- Last gear before the wiping disc of a window cleaning robot; it turns the disc's shaft.
- Datum: shaft's axis; the shaft's step on which the gear stands is z = 0.
- Shaft: 11.5 mm round, with a square of 9 mm across flats from z = 0 upward. The inner ring of a ball bearing, 8 to 10.6 mm across, lies above at z = 8.7 mm.
- Pinion: acetal, 10 teeth, module 1, 20°, profile shift +0.4, at 31 mm centres, z = 0 to 8 mm. Reduction 5.2 to 1.
- The pinion's wheel, 41 mm across, turns above z = 8 mm.
- The case leaves a radius of 27.3 mm.
- Torque 1.5 N m, at most 2.3 N m, both ways, at 26 rpm.
- Greased. The air ranges from dry to hot and humid, and the gear must never bind.
- 100,000 a year.

Binding in damp air is the risk here. The gear is moulded in PA6, which is tough and quiet against acetal but swells as it takes up water. All 52 teeth are therefore moulded 0.6% small. On a pitch radius of 26 mm that is 0.16 mm, which the gear can grow before it reaches its nominal size. Beyond that, only the play between the teeth is left, so long spells in hot, humid air must be tested.

At 2.3 N m the teeth carry 2.3 / 0.026 = 88 N. They are 7.5 mm wide, with 0.4 mm fillets at their roots. The profile shift of -0.4 balances the pinion's.

A solid disc this thick would sink and warp, so it is cored from both faces to a 2.4 mm web, with six ribs between hub and rim. Teeth and bore lie in the same half of the mould and run true to each other.

The square bore is 0.06 mm tight on the shaft, so a dry gear doesn't rattle when the drive reverses. The bore swells with the rest, though: growth of 0.6% opens it by 0.05 mm, and from about 0.7% on the gear has play on the shaft. The test in hot, humid air must therefore include reversals at 2.3 N m, to show whether the bore rattles or wears. Four small pads on top end 0.2 mm below the bearing's inner ring and stop the gear from creeping up.

The model, in CadQuery:

```python
"""Output gear."""

import math
import cadquery as cq

THIN = 1.6
DRAFT = 1
SLOPE = math.tan(math.radians(DRAFT))
LEAD_IN = 0.4
GEAR_MODULE = 1
GEAR_TEETH = 52
PINION_SHIFT = 0.4
GEAR_BACKLASH = 0.1
GEAR_ROOT_R = 0.4  # fillets at the roots of the moulded teeth
GEAR_SWELL = 0.006  # the nylon gear's teeth are moulded this much small, and grow to size as they take up water from the air
PRESSURE_ANGLE = 20
GEAR_LOW = 24
GEAR_W = 7.5
GEAR_HUB_D, GEAR_RIM_D, GEAR_WEB = 16.5, 43, 2.4
BEARING_ZS = (18.2, 32.7)
SHAFT_D = 11.5
GEAR_FLATS = 9


def polar(r, degrees):
    return r * math.cos(math.radians(degrees)), r * math.sin(math.radians(degrees))


def lead_in(d, mouth, way):
    """A chamfer at the mouth of a bore that opens upward (way 1) or downward (way -1)."""
    inner = mouth - way * LEAD_IN
    return turned((0, mouth), (d / 2 + LEAD_IN, mouth), (d / 2, inner), (0, inner))


def turned(*profile):
    """The solid of revolution about z of a profile of (radius, z) corners."""
    return cq.Workplane("XZ").polyline(profile).close().revolve(360, (0, 0, 0), (0, 1, 0))


def hoop(inside, outside, root, tip):
    """A round wall with those diameters at its tip, drafted on both faces."""
    grow = abs(tip - root) * SLOPE
    return turned((inside / 2, tip), (outside / 2, tip), (outside / 2 + grow, root), (inside / 2 - grow, root))


def gear_outline(module, teeth, shift, root_r, backlash=GEAR_BACKLASH):
    """Involute teeth, the first on +x, with fillets of root_r at their roots."""
    angle = math.radians(PRESSURE_ANGLE)
    pitch = module * teeth / 2
    base, tip, root = pitch * math.cos(angle), pitch + module * (1 + shift), pitch - module * (1.25 - shift)

    def half(r):
        roll = math.acos(base / max(r, base))
        return (math.pi * pitch / teeth + 2 * shift * module * math.tan(angle) - backlash) / (2 * pitch) + math.tan(angle) - angle - math.tan(roll) + roll

    def flank(r, side, k):
        return polar(r, k * 360 / teeth + side * math.degrees(half(r)))

    # the fillet meets the involute
    centres = root + root_r
    foot = math.hypot(base, math.sqrt(centres ** 2 - base ** 2) - root_r)
    toe = math.degrees(half(centres) + root_r / base)
    radii = [foot + (tip - foot) * t for t in (0, 0.2, 0.55, 1)]

    outline = cq.Workplane("XY").moveTo(*flank(foot, -1, 0))
    for k in range(teeth):
        outline = (
            outline
            .spline([flank(r, -1, k) for r in radii[1:]], includeCurrent=True)
            .lineTo(*flank(tip, 1, k))
            .spline([flank(r, 1, k) for r in radii[-2::-1]], includeCurrent=True)
            .radiusArc(polar(root, k * 360 / teeth + toe), root_r)
            .lineTo(*polar(root, (k + 1) * 360 / teeth - toe))
            .radiusArc(flank(foot, -1, k + 1), root_r)
        )
    return outline.close()


gear = gear_outline(GEAR_MODULE * (1 - GEAR_SWELL), GEAR_TEETH, -PINION_SHIFT, GEAR_ROOT_R).extrude(GEAR_W)

# cored from both faces down to a middle web
spoke = cq.Workplane("XY").box(GEAR_RIM_D + 2, THIN, 2 * GEAR_W)
for root, tip in ((0, (GEAR_W - GEAR_WEB) / 2), (GEAR_W, (GEAR_W + GEAR_WEB) / 2)):
    core = hoop(GEAR_HUB_D, GEAR_RIM_D, root, tip)
    for turn in (0, 120, 240):
        core = core.cut(spoke.rotate((0, 0, 0), (0, 0, 1), turn))
    gear = gear.cut(core)

bore = (
    cq.Workplane("XY")
    .circle(SHAFT_D / 2 - 0.03)
    .extrude(GEAR_W)
    .intersect(cq.Workplane("XY").rect(GEAR_FLATS - 0.06, GEAR_FLATS - 0.06).extrude(GEAR_W))
)
gear = gear.cut(bore)

# pads under the upper bearing's inner ring, so that the gear can't creep up
pads = (
    cq.Workplane("XY")
    .workplane(offset=GEAR_W)
    .polarArray(GEAR_FLATS / 2 + 0.45, 0, 360, 4)
    .rect(0.8, 2)
    .extrude(BEARING_ZS[1] - GEAR_LOW - GEAR_W - 0.2)
)
gear = gear.union(pads).cut(lead_in(GEAR_FLATS, 0, -1))

result = gear
```
